Between the piston of a small air cylinder and the driver of its gripper jaws goes a rod, 4,000 a year. From its lower end: a washer and M3 × 8 screw clamp a piston and disc with 5 mm holes, 9.7 mm thick together where they are clamped; the driver rests 26.56 mm up, held by another M3 × 8 screw, and two lugs 5.6 mm apart reach 1.2 mm down beside the rod. In between, the rod runs in a bush of 7.02 mm bore and through an O-ring of 6.5 × 1.5 mm, which is fitted over the lower end. It pushes 393 N and pulls 362 N; the driver's own guide takes side thrust. The air may be damp.

Damp air and a rubber seal ask for a smooth, rustproof surface. I turn the rod from 303 stainless and grind its running face to 6.98 mm, 0.04 mm under the bush.

The lower stem is 4.95 mm thick and 9.7 mm long, equal to the clamped stack, so the washer tightens against steel and not only on the piston. Its weakest ring, round the M3 thread, has 12 mm² and sees 362 / 12 = 30 MPa.

At the shoulder the diameter starts at 6.3 mm and widens over 1 mm. That is smaller than the O-ring's 6.5 mm, so the ring is opened gently on the way up. At the top, two flats 5.5 mm apart and 1.4 mm long fit between the driver's lugs and let a spanner hold the rod while the lower screw is tightened.

The part in build123d (millimetres):

```python
"""Piston rod."""

from math import cos, floor, radians, sin, tan
from build123d import *

EDGE = 0.3  # broken edges and lead-ins
SEAT_EDGE = 0.2
CLIP_Z = 50
PIVOT_X = 16.3
PIVOT_Z = 72
ARM = 13
ARM_DROP = 42
OVERCLOSE, SWING = 2, 20  # shut, each jaw stands 2 degrees past parallel
DRIVER_Z = 51.6
SLOPE = 45


def drive_pin(opened):
    """Centre (x, z) of the drive pin of the jaw at +X, opened by so many degrees from shut."""
    drop = radians(ARM_DROP + OVERCLOSE - opened)
    return PIVOT_X - ARM * cos(drop), PIVOT_Z - ARM * sin(drop)


(PIN_X, PIN_Z), (PIN_OPEN_X, PIN_OPEN_Z) = drive_pin(0), drive_pin(SWING)
STROKE = floor(100 * (PIN_OPEN_Z - PIN_Z + (PIN_X - PIN_OPEN_X) * tan(radians(SLOPE)))) / 100
HEAD_H = 9
HEAD_Z = CLIP_Z - HEAD_H
PISTON_H = 12
RECESS_H = 4.3
DISC_H = 2
FLOOR_Z = HEAD_Z - STROKE - DISC_H - PISTON_H
ROD_D = 7
ROD_FIT = -0.02
ROD_LEAD_D = 6.3
ROD_LEAD_L = 1
STEM_D = 4.95
FLATS_W, FLATS_L = 5.5, 1.4  # they hold the rod while either screw is tightened
SCREW_D = 3
SCREW_DRILL = 2.5
SCREW_THREAD = 8.5
SCREW_HOLE = 10.5
STEM_L = PISTON_H + DISC_H - RECESS_H  # the screw clamps its washer on the steel stem, not on the acetal
ROD_Z = FLOOR_Z + RECESS_H
ROD_L = DRIVER_Z - ROD_Z
DOWN = (Align.CENTER, Align.CENTER, Align.MAX)


def cone(d, angle=140):
    """Height of a drill's point."""
    return d / 2 / tan(radians(angle / 2))


def turned(points):
    """A solid of revolution about Z from (diameter, z) corners."""
    with BuildPart() as piece:
        with BuildSketch(Plane.XZ):
            with BuildLine():
                Polyline([(d / 2, z) for d, z in points], close=True)
            make_face()
        revolve(axis=Axis.Z)
    return piece.part


def screw_hole():
    """M3 thread, from an end of the rod at z = 0 upward."""
    return turned([(0, 0), (SCREW_D, 0), (SCREW_D, SCREW_THREAD), (SCREW_DRILL, SCREW_THREAD), (SCREW_DRILL, SCREW_HOLE),
                   (0, SCREW_HOLE + cone(SCREW_DRILL))])


shank = ROD_D + ROD_FIT
with BuildPart() as rod:
    add(turned([(0, 0), (STEM_D - 2 * SEAT_EDGE, 0), (STEM_D, SEAT_EDGE), (STEM_D, STEM_L), (ROD_LEAD_D, STEM_L),
                (shank, STEM_L + ROD_LEAD_L), (shank, ROD_L - EDGE), (shank - 2 * EDGE, ROD_L), (0, ROD_L)]))
    with Locations(Pos(), Location((0, 0, ROD_L), (180, 0, 0))):
        add(screw_hole(), mode=Mode.SUBTRACT)
    with Locations([(0, s * (FLATS_W + ROD_D) / 2, ROD_L) for s in (1, -1)]):
        Box(ROD_D, ROD_D, FLATS_L, align=DOWN, mode=Mode.SUBTRACT)

result = rod.part
```
